Three phase leads of 2.8 mm and a pair of 1 mm sensor wires pass through a cast slot in a motor's bearing wall, and its edges must not chafe them. The wall is 5 mm thick. The slot follows a 41.5 mm radius about the motor's axis over 46°, with round ends, and narrows from 9.8 mm at the front to 9.3 mm at the back. With the slot's middle straight above the axis, the phase leads cross at a height of 40 mm, 7.62 mm apart about the middle, and the pair at 37.5 mm, 15 mm to the left as seen from the front. The leads already have sockets on when this part is fitted, from the front and by hand. It is about 110 °C there, with vibration. Volume: 5,000 a year.

Sockets on the leads rule out threading, so each hole needs a way in from the side. Silicone bears 110 °C for years and bends enough to be opened by hand. It is moulded, with a split middle plate in the mould to form the neck.

The neck fills the slot, about 0.1 mm oversize a side, and tapers by 3° with the casting. A 13 mm wide flange, 1.5 mm thick, stops it at the front. At the back a 10.4 mm lip stands about 0.6 mm over each edge; it tapers by 25°, so it pushes through and then catches.

The three lead holes are 2.8 mm, the size of the leads, and one 2.4 mm hole takes both sensor wires. From each phase lead's hole a 1 mm slit runs to the edge nearest the axis, and from the sensor wires' hole a knife cut, made after moulding. The leads are pressed in through these, and the wall's slot then holds them from opening. A 1 mm slit keeps the phase leads in, but the sensor wires are themselves only 1 mm thick: they could slip down it and chafe on the casting. The knife cut takes no silicone away, so it closes behind them; the model draws it 0.05 mm wide.

The model, in FreeCAD:

```python
"""Lead grommet. Lines the slot in the bearing wall; the winding's leads are pressed into it through slits. z = 0 on the front of the wall."""

import math

import FreeCAD as App
import Part
from FreeCAD import Vector

SHORT_DRAFT = 3
WALL_T = 5
LEAD_SLOT = (41.5, 10, 46)
GROMMET_FLANGE_W, GROMMET_LIP_W, GROMMET_T, GROMMET_SLIT = 13, 10.4, 1.5, 1
SENSOR_SLIT = 0.05  # a knife cut, made after moulding; the sensor wires would slip down a wider one
POWER_PITCH = 7.62
PHASE_D = 2.8
SIGNAL_D = 1
LEAD_Y = 40
SENSOR_PASS = (15, 37.5)
SENSOR_APART = 1.4

ORIGIN, Z_AXIS = Vector(0, 0, 0), Vector(0, 0, 1)


def curved_slot(radius, width, arc, z, height, taper=0):
    low = width / 2
    high = low - height * math.tan(math.radians(taper))
    top = z + height

    def section(inner_low, inner_high):
        return Part.Face(Part.makePolygon([
            Vector(inner_low, 0, z),
            Vector(inner_high, 0, top),
            Vector(radius + high, 0, top),
            Vector(radius + low, 0, z),
            Vector(inner_low, 0, z),
        ]))

    middle = section(radius - low, radius - high).revolve(ORIGIN, Z_AXIS, arc)
    # round ends, each half a turn about the end of the centre arc
    centre = Vector(radius, 0, 0)
    end = section(radius, radius).revolve(centre, Z_AXIS, 180)
    start = end.rotated(centre, Z_AXIS, 180)
    end = end.rotated(ORIGIN, Z_AXIS, arc)
    slot = middle.multiFuse([start, end]).removeSplitter()
    return slot.rotated(ORIGIN, Z_AXIS, 90 - arc / 2)


POLE_PLACES = [(0, k * POWER_PITCH) for k in (-1, 0, 1)]
LEAD_HOLES = [*[(y, LEAD_Y, PHASE_D, GROMMET_SLIT) for _, y in POLE_PLACES], (*SENSOR_PASS, SENSOR_APART + SIGNAL_D, SENSOR_SLIT)]

radius, width, arc = LEAD_SLOT
flange = curved_slot(radius, GROMMET_FLANGE_W, arc, -GROMMET_T, GROMMET_T)
body = curved_slot(radius, width, arc, 0, WALL_T, taper=SHORT_DRAFT)
lip = curved_slot(radius, GROMMET_LIP_W, arc, WALL_T, GROMMET_T, taper=25)
grommet = flange.multiFuse([body, lip]).removeSplitter()

for x, y, hole, slit in LEAD_HOLES:
    grommet = grommet.cut(Part.makeCylinder(hole / 2, 4 * WALL_T, Vector(x, y, -2 * WALL_T)))
    grommet = grommet.cut(Part.makeBox(slit, GROMMET_FLANGE_W, 4 * WALL_T, Vector(x - slit / 2, y - GROMMET_FLANGE_W, -2 * WALL_T)))

result = grommet.removeSplitter()
Part.show(result)
```
